Closes the rear of a sealed motor body and fixes the rotor's position lengthwise. Dimensions run rearward from the housing's end face.

- Housing: 170 mm bore with O-ring; eight M6 screws at (±52, ±77) and (±77, ±52). Cooling air must pass forward outside the 180 mm barrel.
- Bearing: 90 mm outside, from −15 to +8 mm; a circlip turns just behind it.
- Bearing clamp plate in front, drawn by four M5 screws on 104 mm at 45°, tightened from behind.
- Resolver: 52.4 mm body from 15 mm, its 56 mm rim resting at 20 mm; three M3 clamps at radius 31.5 mm.
- Resolver cover: 136 mm bore with O-ring, joint at 11 mm, four M4 screws on 154 mm.
- Resolver cable: soft 12.4 mm sleeve pressed into a 12 mm hole, 59 mm above the axis.
- Bearing at 80 to 89 °C. 3,000 a year.

Bearing and resolver must share one axis, so both seats are turned in one piece. Ductile iron keeps the 90.02 mm bearing seat close to its ring when hot, where aluminium would open by about 0.07 mm. Sand casting gives the boss, pocket and ears their shape, with 2° of draft.

The outline is a 180 mm disc with an ear of 7 mm radius at each M6 screw. Air passes between the ears; a full disc out to the screws would choke the duct.

The bearing stops on a shoulder at 8 mm. Behind it an 80 mm relief, 3 mm deep, gives the circlip room. The boss is 104 mm across, which leaves 7 mm of wall, and has a lug for each clamp screw. Those screws and the cable hole all open inside the 136 mm cover register, so they need no seals of their own. The cover's M4 holes lie outside that register, at 77 mm radius, so they are blind to keep the body sealed.

The part in CadQuery (millimetres):

```python
"""Rear shield."""

import math
import cadquery as cq

METRIC = {3: (0.5, 3.4, 5.5, 2.5), 4: (0.7, 4.5, 7, 3), 5: (0.8, 5.5, 8.5, 4), 6: (1, 6.6, 10, 5), 8: (1.25, 9, 13, 6), 12: (1.75, 13.5, 18, 10)}
DRILL_ANGLE = 140
ORING_DEPTH = 1.95
ORING_WIDTH = 3.4
ORING_LAND = 3.6
TIE_U, TIE_V = 52, 77  # the eight housing screws
SPIGOT_H, SPIGOT_BORE = 9, 156  # both end shields
SPIGOT_PLAY = 0.07
SAND_DRAFT = 2
REAR_BEARING, REAR_BEARING_X = (40, 90, 23, 15.1, 8), 311
RETAINER_D = 118
RETAINER_BORE = 80
RETAINER_T = 5.5
RETAINER_PCD = 104
RETAINER_PILOT_H = 2
RETAINER_NIP = 0.25  # the plate stays this far off the boss, so that its pilot clamps the outer ring
RETAINER_X = REAR_BEARING_X - RETAINER_PILOT_H - RETAINER_T
HOUSING_END_X = 326
BARREL_D = 180
STATOR_SEAT = 170
SHIELD_T, SHIELD_EAR_R, SHIELD_FLOOR, SHIELD_BOSS_D = 11, 7, -2, 104
REGISTER_D, REGISTER_H = 136, SHIELD_T + SPIGOT_H
SHIELD_PASSAGE_D, CIRCLIP_ROOM = 46, 3
WIRE_HOLE_D = 12
WIRE_HOLE_R = 59
RESOLVER_X = 341
RESOLVER_D = 52.4
CLAMP_R = 31.5
CAP_PCD = 154


def polar(r, degrees):
    return r * math.cos(math.radians(degrees)), r * math.sin(math.radians(degrees))


def core_d(thread):
    return round(thread - METRIC[thread][0], 1)


def turned(points):
    """A solid of revolution about Z, from its (radius, z) profile."""
    return cq.Workplane("XZ").polyline(points).close().revolve(360, (0, 0, 0), (0, 1, 0))


def tapped(thread, tap, drill):
    """A blind tapped hole, from z = 0 down."""
    r = core_d(thread) / 2
    point = r / math.tan(math.radians(DRILL_ANGLE / 2))
    return turned([(0, 0), (0, -drill - point), (r, -drill), (r, -tap), (thread / 2, -tap), (thread / 2, 0)])


def spigot(d, foot, way):
    """A spigot for a bore of d, with its O-ring groove, from its foot to its chamfered end."""
    r = (d - SPIGOT_PLAY) / 2
    groove = d / 2 - ORING_DEPTH
    steps = [(r, 0), (r, ORING_LAND), (groove, ORING_LAND), (groove, ORING_LAND + ORING_WIDTH), (r, ORING_LAND + ORING_WIDTH), (r, SPIGOT_H - 0.6), (r - 0.6, SPIGOT_H)]
    return [(a, foot + way * b) for a, b in steps]


LEAN = math.tan(math.radians(SAND_DRAFT))
TIES = [(a * u, b * v) for u, v in ((TIE_U, TIE_V), (TIE_V, TIE_U)) for a in (1, -1) for b in (1, -1)]
RETAINER_SCREWS = [polar(RETAINER_PCD / 2, 45 + 90 * k) for k in range(4)]
CAP_SCREWS = [polar(CAP_PCD / 2, 90 + 90 * k) for k in range(4)]
CLAMPS = [polar(CLAMP_R, 30 + 120 * k) for k in range(3)]
SHIELD_BOSS_Z = RETAINER_X + RETAINER_T + RETAINER_NIP - HOUSING_END_X
SHIELD_SHOULDER_Z = REAR_BEARING_X + REAR_BEARING[2] - HOUSING_END_X
SHIELD_RELIEF_Z = SHIELD_SHOULDER_Z + CIRCLIP_ROOM
SHIELD_SEAT_R = REAR_BEARING[1] / 2 + 0.01  # H7
SHIELD_SEAT = [(SHIELD_SEAT_R + 0.6, SHIELD_BOSS_Z), (SHIELD_SEAT_R, SHIELD_BOSS_Z + 0.6), (SHIELD_SEAT_R, SHIELD_SHOULDER_Z), (RETAINER_BORE / 2, SHIELD_SHOULDER_Z),
               (RETAINER_BORE / 2, SHIELD_RELIEF_Z), (SHIELD_PASSAGE_D / 2, SHIELD_RELIEF_Z)]
RESOLVER_SEAT_R = RESOLVER_D / 2 + 0.02
RESOLVER_SEAT = [(RESOLVER_SEAT_R + 0.4, REGISTER_H), (RESOLVER_SEAT_R, REGISTER_H - 0.4), (RESOLVER_SEAT_R, RESOLVER_X - HOUSING_END_X - 0.5), (SHIELD_PASSAGE_D / 2, RESOLVER_X - HOUSING_END_X - 0.5)]
SHIELD_POCKET = [(SPIGOT_BORE / 2, -SPIGOT_H), (SPIGOT_BORE / 2 - (SPIGOT_H + SHIELD_FLOOR) * LEAN, SHIELD_FLOOR)]
CAP_TAP, CAP_DRILL = 9, 10.5


def shield_section():
    """The barrel's circle with an ear for each screw; the air passes between the ears."""
    return (
        cq.Sketch()
        .circle(BARREL_D / 2)
        .push(TIES)
        .circle(SHIELD_EAR_R)
        .reset()
        .clean()
        .vertices()
        .filter(lambda v: any(abs(math.dist(t, (v.X, v.Y)) - SHIELD_EAR_R) < 1e-3 for t in TIES) and math.hypot(v.X, v.Y) < BARREL_D / 2 + 1e-3)
        .fillet(4)
        .reset()
    )


def shield_core():
    """The turned body: both spigots and the pocket with its rounded corner."""
    points = [*spigot(STATOR_SEAT, 0, -1), *SHIELD_POCKET, (0, SHIELD_FLOOR), (0, REGISTER_H), *spigot(REGISTER_D, SHIELD_T, 1)[::-1]]
    profile = (
        cq.Sketch()
        .polygon([*points, points[0]])
        .vertices(cq.selectors.NearestToPointSelector((*SHIELD_POCKET[1], 0)))
        .fillet(3)
        .reset()
    )
    return cq.Workplane("XZ").placeSketch(profile).revolve(360, (0, 0, 0), (0, 1, 0))


def shield_boss():
    """The bearing's boss with a lug for each screw of the retainer, blended into a piece of the floor."""
    hub, lug, height = SHIELD_BOSS_D / 2, (RETAINER_D - RETAINER_PCD) / 2, SHIELD_FLOOR - SHIELD_BOSS_Z
    axis = (0, 0, 0), (0, 0, 1)
    hub_cone = cq.Solid.makeCone(hub, hub + height * LEAN, height, cq.Vector(0, 0, SHIELD_BOSS_Z))
    lug_cone = cq.Solid.makeCone(lug, lug + height * LEAN, height, cq.Vector(-RETAINER_PCD / 2, 0, SHIELD_BOSS_Z))
    boss = cq.Workplane(obj=hub_cone).rotate(*axis, 45)
    for k in range(4):
        boss = boss.union(cq.Workplane(obj=lug_cone).rotate(*axis, 45 + 90 * k))
    # the corners between hub and lugs
    boss = boss.edges().filter(lambda e: SHIELD_BOSS_Z + 1 < e.Center().z < SHIELD_FLOOR - 1).fillet(5)
    boss = boss.union(cq.Workplane("XY", origin=(0, 0, SHIELD_FLOOR)).circle(REGISTER_D / 2).extrude(SHIELD_T / 2))

    # the foot of the boss, on the floor
    def at_foot(edge):
        start = edge.startPoint()
        return abs(edge.Center().z - SHIELD_FLOOR) < 1e-3 and math.hypot(start.x, start.y) < REGISTER_D / 2 - 1

    return boss.edges().filter(at_foot).fillet(3)


shield = (
    cq.Workplane("XY")
    .placeSketch(shield_section())
    .extrude(SHIELD_T, taper=SAND_DRAFT)
    .union(shield_core())
    .union(shield_boss())
    .cut(turned([(0, SHIELD_BOSS_Z), *SHIELD_SEAT, *RESOLVER_SEAT[::-1], (0, REGISTER_H)]))
)

for spots, diameter in (
    (TIES, METRIC[6][1]),
    (RETAINER_SCREWS, METRIC[5][1]),
    (CLAMPS, 3),
    ([(0, WIRE_HOLE_R)], WIRE_HOLE_D),
):
    shield = shield.cut(cq.Workplane("XY").pushPoints(spots).circle(diameter / 2).extrude(2 * REGISTER_H, both=True))

cap_hole = tapped(4, CAP_TAP, CAP_DRILL)
for u, v in CAP_SCREWS:
    shield = shield.cut(cap_hole.translate((u, v, SHIELD_T)))

result = shield
```
